- Guides and seals the piston rod of a small air cylinder that flips a robot's wrist, once each way per cycle, day and night.
- Housing: aluminium, with an 18 mm bore 8 mm deep, ending on a shoulder round a 13 mm hole. The cylinder lies on the open side, so the bush goes in from there.
- Rod: stainless steel, 11.94 mm across, 37 mm stroke at 90 mm/s.
- Air: 6 bar on the cylinder's side, open air on the other.
- Side load: up to about 500 N, from a slanting link, when the piston is some 10 mm from the bush.
- It must not protrude into the cylinder, where the piston comes within 1 mm.
- 300 a year.

Only 8 mm of length is available for both guiding and sealing, so one bush does both. A groove in the middle, 14.6 mm across and 2.1 mm wide, takes a 12 x 1.5 mm O-ring. The gap to the rod is 1.33 mm, which squeezes the ring by 11%: enough to seal, with little drag.

That leaves about 5.4 mm of plain bore to carry the side load: 500 / (12 × 5.4) = 7.7 MPa. Greased at assembly, and again on the extended rod at each service, phosphor bronze bears that on a stainless rod at 90 mm/s, where bare aluminium would gall. The 12 mm bore gives 0.06 mm of clearance as turned; pressing the bush in closes it by about 0.02 mm, which leaves 0.04 mm.

Outside, 18.04 mm in an 18 mm bore is a press fit that also seals, so no second ring is needed. Air pressure pushes the bush onto its shoulder. A 1 mm taper leads it in.

Bore, groove and outside are turned in one chucking and so run true to each other.

The part in FreeCAD (millimetres):

```python
"""Rod bush."""

import FreeCAD as App
import Part
from FreeCAD import Vector

LEAD_IN = 0.5
BUSH_D = 18
BUSH_L = 8
ROD_D = 12


def turned(profile):
    """A body of revolution about z, from its corners as (diameter, z)."""
    points = [Vector(d / 2, 0, z) for d, z in profile]
    half = Part.Face(Part.makePolygon(points + points[:1]))
    return half.revolve(Vector(0, 0, 0), Vector(0, 0, 1), 360)


ROD_GROOVE = (14.6, 2.1)                            # for an O-ring 12 x 1.5, squeezed 11%
ROD_BUSH = [(ROD_D, 0), (BUSH_D - 0.6, 0), (BUSH_D + 0.04, 1), (BUSH_D + 0.04, BUSH_L), (ROD_D + 2 * LEAD_IN, BUSH_L), (ROD_D, BUSH_L - LEAD_IN),
            *[(d, BUSH_L / 2 + side * ROD_GROOVE[1] / 2) for d, side in ((ROD_D, 1), (ROD_GROOVE[0], 1), (ROD_GROOVE[0], -1), (ROD_D, -1))]]

bush = turned(ROD_BUSH)

result = bush
Part.show(result)
```
